- A spacer on an 18 mm cross tube under a drone. It keeps the payload tray centred between the landing legs.
- Datum: the flat end of a metal clamp, 28 mm high, from which the tube emerges.
- 23 mm further along stands a plastic block that carries the tray. Its face reaches at least 15 mm from the tube's axis all round.
- The spacer must slide on by hand and stay concentric.
- Load: a tether snatch pushes the tray sideways with 285 N. If the blocks slip on their tubes, two spacers share it.
- Rain and dust; mass counts.
- Quantity: 160 a year.

The length is settled by the gap, 23 mm, and the outside follows the clamp at 28 mm. What is left to decide is how much metal lies between.

A solid ring would weigh about 22 g. It only ever takes 143 N of end load, so I bore it out to 25 mm from the block's side and halve that. The remaining 1.5 mm wall sees 143 N / 125 mm² = 1.1 MPa. Its chamfered end presses on the plastic face with about 1.4 MPa, which is harmless too.

At the clamp's end a 5 mm land keeps an 18.2 mm bore. It centres the ring on the tube with 0.1 mm of play all round, and the two flat neighbours keep it square.

It is turned from 6061 bar, bored, hollowed and parted off in one go. Chamfers of 0.3 mm break both outer edges and the bore's edge at the clamp's end. None of them leads it onto the tube: the spacer follows the block, hollow end first, so the land's inner edge meets the tube first, and that edge is drawn sharp. The boring bar must break it by 0.3 mm too, so that it doesn't scrape the tube; the 0.2 mm of clearance on the diameter then lets the spacer slide on by hand.

The part in build123d (millimetres):

```python
"""Tray link."""

from build123d import *

UP = (Align.CENTER, Align.CENTER, Align.MIN)
LEAD_IN = 0.3
ROD_D = 18
LINK_D, LINK_L, LINK_BORE = 28, 23, ROD_D + 0.2
LINK_HOLLOW_D, LINK_LAND = 25, 5  # hollow on the block's side

with BuildPart() as part:
    Cylinder(LINK_D / 2, LINK_L, align=UP)
    Hole(LINK_BORE / 2)
    chamfer(part.edges().filter_by(GeomType.CIRCLE), LEAD_IN)
    with Locations((0, 0, LINK_LAND)):
        Cylinder(LINK_HOLLOW_D / 2, LINK_L, align=UP, mode=Mode.SUBTRACT)

result = part.part
```
